This is the floor and rear wall of a 42.5 mm high console drawer; everything inside stands on it. Indoor use, 3,000 a year, 100 N pressed on the deck. Sizes in mm: x from the middle, y from the front, z from the underside.

- Side walls: inner faces x ±198; M3 at y 15, 70, 170, 270, 385, z 8.2. Corner caps fill x ±196.8 to ±198 back to y 7.
- Deck: underside z 12; front lip y 0 to 1.2, its inside bend reaching y 2.4; M3 at (±75, 100), (±190, 210), (±115, 22), (±100, 323).
- Rear cover: underside z 41.3; M3 at x -150, 0, 130, y 401.8.
- USB board, z 3: M3 at x -163, -133, y 18. Socket 14.4 wide at x -148, through the front.
- Video board, z 6: M3 at x -174, -26, y 351, 385.
- Supply, needs air: M3 from below at x 37.5, 92.5, y 370.
- M4 earth studs: (140, 358), (178, 350).
- Rear face y 410, at x/z: C14 inlet 163/20.5, cord retainer M3 188/20.5, VGA -52/13.9, USB-B -86 and -106/13.3, mini-DIN -130 and -152/14.1.

One folded sheet can be floor, rim and socket wall at once. I use 1.21 mm DC01 steel, turret punched, bent and powder coated, with the threads and earth points masked. The cut edges are brushed 0.2 to 0.5 mm round at the bench before the coat, since a punched edge cuts hands and powder runs thin on it; the model shows them square. Only the holes for standoffs and studs stay as punched, since these clinch into the metal at the rim, and so does the window of the C14 inlet: its snap arms catch just 0.55 mm behind the sheet, and a 0.5 mm round would leave them 0.05 mm. The inlet's flange covers that edge.

The front and sides turn up to z 12, so the deck lies on their edges as well as on its eight standoffs. The sides start at y 8, clear of the corner caps. The rear wall rises to 41.3 and turns forward 13 mm to take the cover's screws.

A thread in 1.21 mm sheet is short, so the M3 holes for walls, cover and cord retainer are drawn into collars 1.1 mm high, which gives 2.3 mm. Standoffs and studs are pressed into plain holes. The supply's screws are countersunk to keep the underside flush.

A notch 16 mm wide lets the front USB socket through. Behind the supply, 36 holes of 4 mm let warm air out.

The model, in CadQuery:

```python
"""Base pan."""

import cadquery as cq

SIDES = (-1, 1)
# Cut edges are brushed 0.2 to 0.5 round before the coat, all but the clinch holes and the inlet's window; they are drawn square
T = 1.21
BEND = 2 * T
sink_d, sink_hole, collar_h, standoff_d, post_d, stud_d, vent_d, vent_pitch = 5.4, 3.6, 1.1, 4.2, 5.41, 4, 4, 8
web_x = 198
depth = 410
height = 42.5
cap_foot = 7
low_row = 8.2
deck_under = 12
pan_front = 2.5
retainer_x = 188
board_t = 1.6
usb_x = -148
video_at = (-100, 376.5)
video_standoff = 6
video_top = video_standoff + board_t
vga_x = -52
usb_b_xs = (-86, -106)
ps2_xs = (-130, -152)
supply_at = (65, 370)
inlet_at = (163, 20.5)  # x, z on the back wall
pan_studs = [(140, 358), (178, 350)]

deck_posts = [(s * x, y) for x, y in ((75, 100), (190, 210), (115, 22), (100, 323)) for s in SIDES]
usb_posts = [(usb_x + s * 15, 18) for s in SIDES]
video_posts = [(video_at[0] + s * 74, y) for s in SIDES for y in (351, 385)]
wall_screws = [(y, low_row) for y in (15, 70, 170, 270, 385)]
cover_screws = [(x, depth - low_row) for x in (-150, 0, 130)]
supply_screws = [(supply_at[1], supply_at[0] + s * 27.5) for s in SIDES]  # y, x on the underside
vga_locks = [(vga_x + s * 12.5, video_top + 6.3) for s in SIDES]
retainer_screws = [(retainer_x, inlet_at[1])]


def folded(start, length, corners, t=T, bend=T):
    """Bent sheet; corners are the outside line of its section, counter-clockwise and square."""
    outside = [cq.Vector(*p) for p in corners]
    shifts = [cq.Vector(a.y - b.y, b.x - a.x).normalized() * t for a, b in zip(outside, outside[1:])]
    inside = [p + u + v for p, u, v in zip(outside, [cq.Vector(), *shifts], [*shifts, cq.Vector()])]
    sheet = start.polyline(outside + inside[::-1]).close().extrude(length)
    for line, radius in ((inside, bend), (outside, bend + t)):
        for p in line[1:-1]:
            middle = start.plane.toWorldCoords((p.x, p.y, length / 2)).toTuple()
            sheet = sheet.edges(cq.selectors.NearestToPointSelector(middle)).fillet(radius)
    return sheet


def collars(body, face, points, way):
    """Drawn collars, tapped M3, from the outer face of the sheet inward; way is the sign along its normal."""
    collar = face.pushPoints(points).circle((3 + T) / 2).extrude(way * (T + collar_h))
    tap = face.pushPoints(points).circle(3 / 2).extrude(way * 4)
    return body.union(collar).cut(tap)


back = cq.Workplane("XZ", origin=(0, depth, 0))

pan = folded(
    cq.Workplane("XZ", origin=(0, depth - BEND, 0)),
    depth - BEND - (cap_foot + 1),
    [(-web_x, deck_under), (-web_x, 0), (web_x, 0), (web_x, deck_under)],
)
pan = pan.union(
    folded(
        cq.Workplane("YZ", origin=(BEND - web_x, 0, 0)),
        2 * (web_x - BEND),
        [(pan_front, deck_under), (pan_front, 0), (depth, 0), (depth, height - T), (depth - 13, height - T)],
    )
)  # the deck lies on the flanges
pan = pan.cut(cq.Workplane("XY").box(16, 2 * (BEND + 1), height).translate((usb_x, pan_front, 0)))

for s in SIDES:
    pan = collars(pan, cq.Workplane("YZ", origin=(s * web_x, 0, 0)), wall_screws, -s)
pan = collars(pan, cq.Workplane("XY", origin=(0, 0, height - T)), cover_screws, -1)
pan = collars(pan, back, retainer_screws, 1)

pan = pan.copyWorkplane(cq.Workplane("YX")).pushPoints(supply_screws).cskHole(sink_hole, sink_d, 90, depth=4)

pan = (
    pan.copyWorkplane(cq.Workplane("XY"))
    .pushPoints(deck_posts).circle(post_d / 2).cutBlind(4)
    .pushPoints(usb_posts + video_posts).circle(standoff_d / 2).cutBlind(4)
    .pushPoints(pan_studs).circle(stud_d / 2).cutBlind(4)
)

pan = (
    pan.copyWorkplane(back)
    # IEC 60320 C14 with fuse
    .pushPoints([inlet_at]).rect(31.5, 27.5).cutBlind(3)
    # DE-15, mounted from behind
    .pushPoints([(vga_x, video_top + 6.3)]).rect(18.8, 11).cutBlind(3)
    .pushPoints(vga_locks).circle(3.2 / 2).cutBlind(3)
    # USB-B
    .pushPoints([(x, video_top + 5.7) for x in usb_b_xs]).rect(13.5, 12.5).cutBlind(3)
    # mini-DIN 6
    .pushPoints([(x, video_top + 6.5) for x in ps2_xs]).circle(13 / 2).cutBlind(3)
)

pan = (
    pan.copyWorkplane(cq.Workplane("XZ", origin=(supply_at[0], depth, 21)))
    .rarray(vent_pitch, vent_pitch, 12, 3)
    .circle(vent_d / 2)
    .cutBlind(BEND)
)

result = pan
```
